Under the wooden seat of an exhibit, a circuit board switches and fuses up to 23.5 A at 12 V, and a fault on it must not set fire to the wood. The housing to be designed hangs from a steel lid that is screwed to the seat. The lid has two skirts, 14 mm deep and 98.4 mm apart inside, each with two M3 screws 56 mm apart and 8 mm below the seat. The board is 76 by 90 by 1.6 mm, with M3 holes at 68 by 82 mm. At one short edge two power plugs go in, 20 mm either side of the middle, with a signal plug between them; at the other edge there is one signal plug in the middle. Plugs are pulled whenever the robot leaves its bench. Five a year.

The housing has to contain a burning board, which excludes plastic. Galvanised steel of 1 mm holds flame, needs no paint, and folds from one laser-cut blank without a tool.

It is a tray of 84 by 98 mm, which leaves 3 mm round the board inside and 0.2 mm to each skirt of the lid. The walls are 38.5 mm high and end 0.5 mm below the lid's sheet, so that they don't foul its bends. There are no vents: a vent would let flame out towards the seat. Apart from small gaps at the folded corners and a 0.5 mm slit under the lid, the only openings are the four for the plugs, 18 by 11 mm for power and 15 by 8 for signals, and the plugs fill them. While the robot is off its bench, one opening of each size stands empty, and the box can't hold a flame. The 12 V supply must therefore be unplugged from the mains before the robot's plugs are pulled, and stay so until they are back.

Sheet of 1 mm is too thin for a thread that is used often, so nuts for the lid's screws are pressed into the two end walls. Four pressed standoffs hold the board 7 mm above the inside of the floor, clear of its solder joints, and leave 29 mm above it for relays and fuses.

The model, in CadQuery:

```python
"""Power box. With its lid, a steel fire enclosure without vents; the plugs fill its openings. Its floor is z = 0.
Supply and robot plug in at +y, the stop button at -y."""

import cadquery as cq

CLINCH_HOLE = 4.2
CORNER_GAP = 0.5
POWER_BOX = (84, 98, 40)
POWER_SHEET = 1
POWER_STANDOFF = 8
LID_GAP = 0.5
LID_SCREWS = (56, 8)
POWER_BOARD, POWER_HOLES, POWER_PLUG_X = (76, 90, 1.6), (68, 82), 20


def tray(size, heights, sheet):
    """A floor with four walls, bent at a radius of one thickness. heights: of the walls at the ends of x, which lap the corners, and of y."""
    run = 2 * sheet
    walls = (("XZ", size[0], size[1], size[1], heights[0]), ("YZ", size[1], size[0], size[0] - 2 * (sheet + CORNER_GAP), heights[1]))
    bent = cq.Workplane("XY")
    for plane, span, length, lap, height in walls:
        trough = (
            cq.Workplane(plane)
            .moveTo(-span / 2, height)
            .lineTo(-span / 2, run)
            .tangentArcPoint((run, -run))
            .lineTo(span / 2 - run, 0)
            .tangentArcPoint((run, run))
            .lineTo(span / 2, height)
            .lineTo(span / 2 - sheet, height)
            .lineTo(span / 2 - sheet, run)
            .tangentArcPoint((-sheet, -sheet))
            .lineTo(-span / 2 + run, sheet)
            .tangentArcPoint((-sheet, sheet))
            .lineTo(-span / 2 + sheet, height)
            .close()
            .extrude(length / 2 - run, both=True)
        )
        bottom = run + sheet / 2
        sides = (
            cq.Workplane(plane)
            .pushPoints([(s * (span - sheet) / 2, (bottom + height) / 2) for s in (-1, 1)])
            .rect(sheet, height - bottom)
            .extrude(lap / 2, both=True)
        )
        bent = bent.union(trough).union(sides)
    return bent


def window(plane, span, depth, radius):
    """A cutter for a rounded window (u from, u to, v from, v to), from the plane along its normal."""
    u0, u1, v0, v1 = span
    return (
        plane.center((u0 + u1) / 2, (v0 + v1) / 2)
        .rect(u1 - u0, v1 - v0)
        .extrude(depth)
        .edges("|Y")
        .fillet(radius)
    )


top = POWER_STANDOFF + POWER_BOARD[2]
signal = (-7.5, 7.5, top - 1, top + 7)
back = cq.Workplane("XZ", origin=(0, POWER_BOX[1] / 2, 0))

posts = cq.Workplane("XY").rarray(*POWER_HOLES, 2, 2).circle(CLINCH_HOLE / 2).extrude(POWER_SHEET)
lid_nuts = (
    back.pushPoints([(s * LID_SCREWS[0] / 2, POWER_BOX[2] - LID_SCREWS[1]) for s in (-1, 1)])
    .circle(CLINCH_HOLE / 2)
    .extrude(POWER_BOX[1])
)

box = tray(POWER_BOX[:2], 2 * [POWER_BOX[2] - POWER_SHEET - LID_GAP], POWER_SHEET)
box = box.cut(posts).cut(lid_nuts)
for s in (-1, 1):
    plug = (s * POWER_PLUG_X - 9, s * POWER_PLUG_X + 9, top - 1, top + 10)
    box = box.cut(window(back, plug, POWER_SHEET, 1.5))
# the signal window goes through both walls
box = box.cut(window(back, signal, POWER_BOX[1], 1.5))

result = box
```
